A spraying drone carries a small steerable camera under its nose. This part joins the camera unit to four rubber buffers that keep rotor vibration out of the picture.

Datum: centre of the camera unit's flat top face, x sideways, y fore and aft.

- The camera unit's top is a disc 36 mm across with M3 threads, 7 mm deep, at x = ±13, y = 0. Its cable leaves upward at the centre.
- Buffers, 15 mm across with M4 threads in their ends, stand above at x = ±26, y = ±24. Their screws come from below.
- The camera unit weighs about 0.17 kg. A 3 g landing gives 5 N.
- A radar begins at x = −64.
- Outdoors, with spray and daily hosing.
- 150 a year.

Everything that this part joins lies on two parallel faces, so a flat plate does the job, with no bends and no tool. I cut it by laser from 2 mm 7075-T6 sheet, tumble off the burrs and anodise it against the spray.

The plate is 70 × 66 mm with 8 mm corner radii. That backs the whole end face of each buffer and ends 29 mm short of the radar. The buffer holes are 4.5 mm and the camera holes 3.4 mm, plain clearance for M4 and M3.

A 15 mm hole in the middle lets the cable rise with room to move. It leaves 3.8 mm of metal to each camera screw hole. The load of 5 N is tiny, so strength doesn't set the thickness.

CAD program (build123d, mm):

```python
"""Gimbal plate."""

from functools import cache
from build123d import *

GIMBAL_DAMPERS = [(x, y) for x in (-26, 26) for y in (-24, 24)]
Z = Vector(0, 0, 1)
CUT = Mode.SUBTRACT
CLEAR = {3: 3.4, 4: 4.5, 5: 5.5, 6: 6.6, 8: 8.4}


def outline(points, plane=Plane.XY):
    """A closed sketch; a third number on a point rounds that corner."""
    with BuildSketch(plane) as sketch:
        Polygon(*[p[:2] for p in points], align=None)
        for p in points:
            if len(p) > 2:
                fillet(sketch.vertices().sort_by_distance((p[0], p[1], 0))[0], p[2])
    return sketch.sketch


def rect(x0, x1, y0, y1, r=0):
    return [(x, y, r) if r else (x, y) for x, y in ((x0, y0), (x1, y0), (x1, y1), (x0, y1))]


def pad(points, start, end, mode=Mode.ADD, plane=Plane.XY):
    """Extrudes an outline (x, y) along z."""
    extrude(outline(points, plane.offset(start)), end - start, dir=plane.z_dir, mode=mode)


def rod(d, at, way, length, mode=Mode.ADD):
    """A cylinder from a point, or from each of a list of points."""
    with Locations(*[Plane(p, z_dir=way) for p in (at if isinstance(at, list) else [at])]):
        Cylinder(d / 2, length, align=(Align.CENTER, Align.CENTER, Align.MIN), mode=mode)


def hole(d, at, way, depth):
    rod(d, at, way, depth, CUT)


@cache
def make_gimbal_plate():
    with BuildPart() as plate:
        pad(rect(-35, 35, -33, 33, 8), 0, 2)
        hole(15, (0, 0, 0), Z, 2)
        for x, y in GIMBAL_DAMPERS:
            hole(CLEAR[4], (x, y, 0), Z, 2)
        for x in (-13, 13):
            hole(CLEAR[3], (x, 0, 0), Z, 2)
    return plate.part


result = make_gimbal_plate()
```
